- Mounting face for exchangeable tools on a vertical slide. 50 needed a year.
- Datum: centre of the plate's front face.
- Behind it, two arms of the slide, each 8 mm wide and 26 mm high, stand 17.5 mm to the left and right. Their end faces lie 6 mm behind the datum. Each has a 4 mm dowel in its middle and M4 threads 8.5 mm above and below.
- The head's front cover lies 2 mm behind those end faces, and the plate moves up and down before it.
- Tools sit flat on the front. They are held by four M4 screws, 60 mm apart across and 26 mm upright, and located by two 5 mm pins 60 mm apart at mid-height, standing out 6 mm.
- Tool: up to 3 kg, its axis 19 mm in front. Collisions: 320 N upward, or 105 N fore and aft or sideways at its tip, 105 mm down.

Tools must return to the same place, so pins locate and screws only hold. The plate is milled 6061, 50 x 88 x 6 mm, with all its holes drilled and reamed from the front in one clamping. This ties the tool's pins to the arms' dowels.

The pins' holes are reamed 0.02 mm under size to press, those for the arms' dowels are 0.02 mm over size to slip, so that the plate comes off and goes back on. Two round holes would allow only 0.02 mm of error in the dowels' 35 mm spacing; the slide and the plate, each milled to ±0.02 mm, can differ by 0.04 mm. One of these two holes is therefore a slot, 4.02 mm upright and 4.5 mm across, milled in the same clamping. The round hole places the plate, and the slot only keeps it from turning.

A tool covers the middle of the plate, so the four screws into the arms are countersunk flush. The tool's M4 threads go through all 6 mm, one and a half diameters.

An upward collision of 320 N at 25 mm from the arms gives 8 N m; 105 N at the tip gives 105 x 0.105 = 11 N m. Over the 17 mm between the screw rows this is about 650 N, shared by two M4 screws. Sideways, the same 11 N m turns the plate in its own plane: 11 / 0.035 = 315 N on each of the arms' dowels. With the 105 N itself, all of it on the dowel in the round hole, that is at most 330 N, or 26 MPa in shear, which a 4 mm steel dowel bears easily.

The model, in build123d:

```python
"""Tool plate. The origin is the centre of its front face; x points up the machine, y across, and z, here called UP, out of the face."""

from dataclasses import dataclass, replace
from build123d import *

UP = (0, 0, 1)
CUT = Mode.SUBTRACT
PITCH = {3: 0.5, 4: 0.7, 5: 0.8, 6: 1.0, 8: 1.25}
CLEARANCE = {3: 3.4, 4: 4.5, 5: 5.5, 6: 6.6, 8: 9.0}
PRESS, SLIP = 0.02, 0.02  # by which a seat is under size to press, and over size to slip
COUNTERBORE, DOWEL_DEPTH = {3: 6.0, 4: 7.5, 5: 9.5}, 7


def facing(way, point=(0, 0, 0)):
    return Location(Plane(point, z_dir=way))


def grid(xs, ys, zs):
    return [(x, y, z) for x in xs for y in ys for z in zs]


def pair(half, middle=0):
    return middle - half, middle + half


@dataclass(frozen=True, eq=False)
class Screws:
    """Like screws of one joint. Each seat lies under a head with z outward; grip is what is clamped, sink the counterbore's depth."""
    kind: str
    m: int
    length: int
    grip: float
    seats: tuple
    sink: float

    def on(self, *places):
        return replace(self, seats=tuple(place * seat for place in places for seat in self.seats))


def screws(kind, m, length, grip, way, points, sink=0):
    """points lie on the outer face of the clamped piece."""
    return Screws(kind, m, length, grip, tuple(facing(way, p) * Pos(0, 0, -sink) for p in points), sink)


ARM_Y = 17.5
TOOL_PLATE_T = 6
TOOL_PLATE_SCREWS = screws("Countersunk", 4, 12, TOOL_PLATE_T, UP, grid(pair(8.5), pair(ARM_Y), [0]))
ARM_DOWELS, TOOL_DOWELS = [Pos(0, y, -TOOL_PLATE_T) for y in pair(ARM_Y)], [Pos(0, y) for y in pair(30)]
HOLDER_SCREWS = screws("Cap", 4, 16, 10, UP, grid(pair(13), pair(30), [10]))


def prism(outline, zs, r=0, on=Location(), mode=Mode.ADD):
    plane = Plane(on)
    with BuildSketch(plane.offset(min(zs))) as section:
        Polygon(*outline, align=None)
        if r:
            fillet(section.vertices(), r)
    extrude(section.sketch, abs(zs[1] - zs[0]), dir=plane.z_dir, mode=mode)


def block(xs, ys, zs, r=0, on=Location(), mode=Mode.ADD):
    prism([(xs[0], ys[0]), (xs[1], ys[0]), (xs[1], ys[1]), (xs[0], ys[1])], zs, r, on, mode)


def rod(d, zs, *places, mode=Mode.ADD):
    with Locations(*[place * Pos(0, 0, sum(zs) / 2) for place in places or [Location()]]):
        Cylinder(d / 2, abs(zs[1] - zs[0]), mode=mode)


def bore(d, zs, *places):
    rod(d, zs, *places, mode=CUT)


def lead_in(d, *mouths, size=0.5):
    with Locations(*[mouth * Pos(0, 0, -size / 2) for mouth in mouths]):
        Cone(d / 2, d / 2 + size, size, mode=CUT)


def clear(*joints):
    for s in joints:
        bore(CLEARANCE[s.m], (-s.grip, 0), *s.seats)
        if s.sink:
            bore(COUNTERBORE[s.m], (0, s.sink), *s.seats)
        if s.kind == "Countersunk":
            lead_in(CLEARANCE[s.m], *s.seats, size=(2.24 * s.m - CLEARANCE[s.m]) / 2)


def blind_thread(m, depth, *mouths):
    bore(m, (-depth, 0), *mouths)
    bore(m - PITCH[m], (-depth - 1.6 * PITCH[m], 0), *mouths)


def tap(*joints, through=0):
    for s in joints:
        mouths = [seat * Pos(0, 0, -s.grip) for seat in s.seats]
        if through:
            bore(s.m, (-through, 0), *mouths)
        else:
            blind_thread(s.m, s.length - s.grip + 1.6 * PITCH[s.m], *mouths)


def reamed(d, depth, *mouths):
    """Reamed to depth, with the drilled hole going on under the reamer. At 7 deep it goes right through this plate."""
    bore(d, (-depth, 0), *mouths)
    bore(round(d) - 0.2, (-depth - 1, 0), *mouths)


def dowel_seat(d, *joints):
    """A dowel's place lies in the joint's face, with z out of the piece that it is pressed into."""
    reamed(d - PRESS, DOWEL_DEPTH, *joints)
    lead_in(d - PRESS, *joints, size=0.3)


with BuildPart() as p:
    block(pair(25), pair(44), (-TOOL_PLATE_T, 0), 4)
    clear(TOOL_PLATE_SCREWS)
    tap(HOLDER_SCREWS, through=TOOL_PLATE_T)
    bore(4 + SLIP, (0, TOOL_PLATE_T), ARM_DOWELS[0])
    with BuildSketch(Plane(ARM_DOWELS[1])):  # long across: the second dowel only keeps the plate from turning
        SlotOverall(4.5, 4 + SLIP, rotation=90)
    extrude(amount=TOOL_PLATE_T, mode=CUT)
    dowel_seat(5, *TOOL_DOWELS)

result = p.part
```
